An insulating end piece is needed for each of a motor's twelve stator poles: it guides the coil's end turns and holds the two pins where the wire ends. With x from the motor's axis and z from the steel's end face, the tooth is 4.2 mm wide from x = 16.3 to 24.4, and a 1.5 mm hole lies at x = 25.7. Film on the tooth's sides stands 2.5 mm above the steel. The 0.63 mm wire piles up 1.9 mm at the inner end and 3.4 mm at the outer. Knurled pins 0.8 mm thick and 7 mm long stand at x = 25.5, y = ±2.2, each with two turns of wire, and enter a 1.6 mm board whose underside is at z = 6.8. Tape wound round the board's edge and past the pins insulates them from the motor's metal frame. Keep between radius 15 and 27.4; the next poles lie 30° away. The winding runs at 110 °C. Yearly need: 1.2 million.

The piece must insulate, stay stiff at 110 °C and cost little, so it is moulded in flame-retardant PBT with 30 % glass. The mould parts at the face on the steel, and everything above draws straight out.

A saddle as wide as the tooth rises 3.2 mm: 2.5 to clear the film plus a 0.7 mm radius for the wire to bend round. With the wire on it, the pile reaches 5.1 mm at the inner end and 6.6 mm at the outer. The inner cheek is therefore 5.4 mm high and the outer one 6.8, which also carries the board. The inner cheek is 7.6 mm wide, since the 30° pitch leaves only 8.2 there.

Two notches, 1.6 mm deep, let the wire reach the pins and give two turns their 1.3 mm. Below them each pin is pressed 3 mm into a 0.75 mm hole, with about 0.7 mm of plastic on its thinner side. A 1.3 mm peg locates the piece in the steel.

The model, in CadQuery:

```python
"""Rear former. Its outer cheek bears the connection board, and holds a terminal pin in each of two notches."""

import math

import cadquery as cq

ON_BASE = (True, True, False)
TOOTH_W = 4.2
SHOE_BACK = 16.3
YOKE_FACE = 24.4
PEG_AT, PEG_D, PEG_L = 25.7, 1.5, 2
MOULDED_PLAY = 0.2  # across the moulded peg
LINER_WEB_OVER = 2.5
SADDLE_R = 0.7
SADDLE_H = LINER_WEB_OVER + SADDLE_R
INNER_CHEEK, OUTER_CHEEK, OUTER_CHEEK_R = (0.9, 7.6, 5.4), (10, 6.8), 26.8  # thick, wide and high; wide and high
PIN_AT = 25.5
PIN_APART = 4.4
PIN_D = 0.8
PIN_SUNK = 3
PIN_PRESS = 0.05
PIN_PLACES = [(PIN_AT, -PIN_APART / 2), (PIN_AT, PIN_APART / 2)]
WRAP_NOTCH_W = 2.4
WRAP_Z = 5.2
DRAFT = 1


def make_front_former():
    """An end cap on a pole: a saddle between two cheeks, located by a peg in the stack."""
    inner_cheek = (
        cq.Workplane("XY")
        .center(SHOE_BACK - INNER_CHEEK[0] / 2, 0)
        .rect(*INNER_CHEEK[:2])
        .extrude(INNER_CHEEK[2], taper=DRAFT / 2)
    )
    half_w = OUTER_CHEEK[0] / 2
    corner_x = math.sqrt(OUTER_CHEEK_R**2 - half_w**2)
    outer_cheek = (
        cq.Workplane("XY")
        .moveTo(YOKE_FACE, -half_w)
        .lineTo(corner_x, -half_w)
        .threePointArc((OUTER_CHEEK_R, 0), (corner_x, half_w))
        .lineTo(YOKE_FACE, half_w)
        .close()
        .extrude(OUTER_CHEEK[1], taper=DRAFT / 2)
    )
    saddle = (
        cq.Workplane("YZ")
        .workplane(offset=SHOE_BACK - 0.5)
        .center(0, SADDLE_H / 2)
        .rect(TOOTH_W, SADDLE_H)
        .extrude(YOKE_FACE - SHOE_BACK + 1)
        .edges("|X and >Z")
        .fillet(SADDLE_R)
    )
    peg = (
        cq.Workplane("XY", origin=(PEG_AT, 0, -PEG_L))
        .circle((PEG_D - MOULDED_PLAY) / 2)
        .extrude(PEG_L)
        .faces("<Z")
        .edges()
        .chamfer(0.3)
    )
    return inner_cheek.union(saddle).union(outer_cheek).union(peg)


wrap_plane = cq.Workplane("XY", origin=(0, 0, WRAP_Z))
notches = wrap_plane.pushPoints(PIN_PLACES).box(
    2 * WRAP_NOTCH_W, WRAP_NOTCH_W, OUTER_CHEEK[1], centered=ON_BASE
)
pin_holes = (
    cq.Workplane("XY", origin=(0, 0, WRAP_Z))
    .pushPoints(PIN_PLACES)
    .circle((PIN_D - PIN_PRESS) / 2)
    .extrude(-PIN_SUNK)
)

result = make_front_former().cut(notches).cut(pin_holes)
```
